A robot's tool shaft slides up and down through two nuts. One collar near each end of the shaft stops it from running out; both collars are to be the same part.
- Shaft: 16 mm h7, hardened, with ball grooves along it.
- The lower collar meets a steel nut end of 31 mm; the upper one lands on a urethane ring, 18 mm inside and 30 outside.
- The lower collar has to enter a cover's hole of 34 mm.
- Above the upper collar a snap ring of 1.6 mm wire sits in the shaft, 17.6 mm outside. It must not be able to spread.
- Worst case: 4.4 kg arriving at 1.1 m/s, with the drive pushing 390 N. The nut that lifts the shaft then spins at 69 turns a second; with its pulleys, belt and motor it brings another 5 J.
- Must come off for service without marking the fits.
- 1,200 a year, indoors, in the user's sight.

Clamping suits a hardened shaft that can't be drilled. I turn a ring, 30 mm across and 10 high, from free-cutting steel. At 30 mm it covers the urethane ring and passes the cover's hole with 2 mm all round.

A 1.5 mm slit on one side and an M3 screw across it close the 16 mm bore on the shaft. The screw's head sits in a milled pocket within the outline. Opposite the slit, an M4 set screw adds a second grip; the hardened shaft resists its tip.

Friction alone is a poor answer to an impact of about 8 J: 2.7 J from the moving mass and 5 J from the spinning drive. So the upper face has a recess, 17.8 mm wide and 2.4 deep, that slips over the snap ring. The ring backs the collar, and the recess keeps it from spreading out of its groove. At the lower end the recess is idle, and clamp and set screw must hold alone; that needs a test. I reckon with a grip of about 2 kN. Less the drive's 390 N, that leaves 1.6 kN to take up 8 J, so the collar stops the shaft but slides some 5 mm along it, and must be set back after such a blow.

Nickel plating keeps the collars bright and free of rust.

The part in FreeCAD (millimetres):

```python
"""Stop collar."""

import FreeCAD as App
import Part
from FreeCAD import Vector

CLEAR = {3: 3.4, 4: 4.5, 5: 5.5, 8: 9}
LEAD_IN = 0.5  # chamfer of bores and spigots
SHAFT_D = 16
COLLAR_D = 30
COLLAR_H = 10
COLLAR_SLIT = 1.5
CLAMP_X = 11
CLAMP_SEAT = 3.2
CLAMP_SINK = 6
# DIN 7993 A16, hooped by the upper collar, which it backs
SHAFT_RING_RECESS = 17.8
SHAFT_RING_SUNK = 2.4


def block(x0, x1, half, z0, z1):
    return Part.makeBox(x1 - x0, 2 * half, z1 - z0, Vector(x0, -half, z0))


def hole(at, d, depth, direction):
    """Hole from the point at, going into the part along direction."""
    return Part.makeCylinder(d / 2, depth, at, direction)


def turned(points):
    """Revolves the half section (radius, z) about z."""
    section = [Vector(x, 0, z) for x, z in points]
    face = Part.Face(Part.makePolygon(section + section[:1]))
    return face.revolve(Vector(0, 0, 0), Vector(0, 0, 1), 360)


def slot(start, length, width):
    """Slot in the XZ plane, from the arc centre start to the one at length along x."""
    radius = width / 2
    end = start + Vector(length, 0, 0)
    up = Vector(0, 0, radius)
    out = Vector(radius, 0, 0)
    return Part.Face(Part.Wire([
        Part.Arc(start + up, start - out, start - up).toShape(),
        Part.LineSegment(start - up, end - up).toShape(),
        Part.Arc(end - up, end + out, end + up).toShape(),
        Part.LineSegment(end + up, start + up).toShape(),
    ]))


CLAMP_FACE = Vector(CLAMP_X, -CLAMP_SEAT, COLLAR_H / 2)
COLLAR_SET = Vector(-COLLAR_D / 2, 0, COLLAR_H / 2)

r, b = COLLAR_D / 2, SHAFT_D / 2
collar = turned([(b, LEAD_IN), (b + LEAD_IN, 0), (r - LEAD_IN, 0), (r, LEAD_IN), (r, COLLAR_H - LEAD_IN), (r - LEAD_IN, COLLAR_H), (b, COLLAR_H)])
collar = collar.cut(hole(Vector(0, 0, COLLAR_H), SHAFT_RING_RECESS, SHAFT_RING_SUNK, Vector(0, 0, -1)))
collar = collar.cut(block(0, r, COLLAR_SLIT / 2, 0, COLLAR_H))
# the head's seat
collar = collar.cut(slot(CLAMP_FACE, CLAMP_SINK, CLAMP_SINK).extrude(Vector(0, -r, 0)))
collar = collar.cut(hole(CLAMP_FACE, CLEAR[3], CLAMP_SEAT, Vector(0, 1, 0)))
collar = collar.cut(hole(CLAMP_FACE, 3, COLLAR_D, Vector(0, 1, 0)))
collar = collar.cut(hole(COLLAR_SET, 4, r, Vector(1, 0, 0)))

result = collar.removeSplitter()
Part.show(result)
```
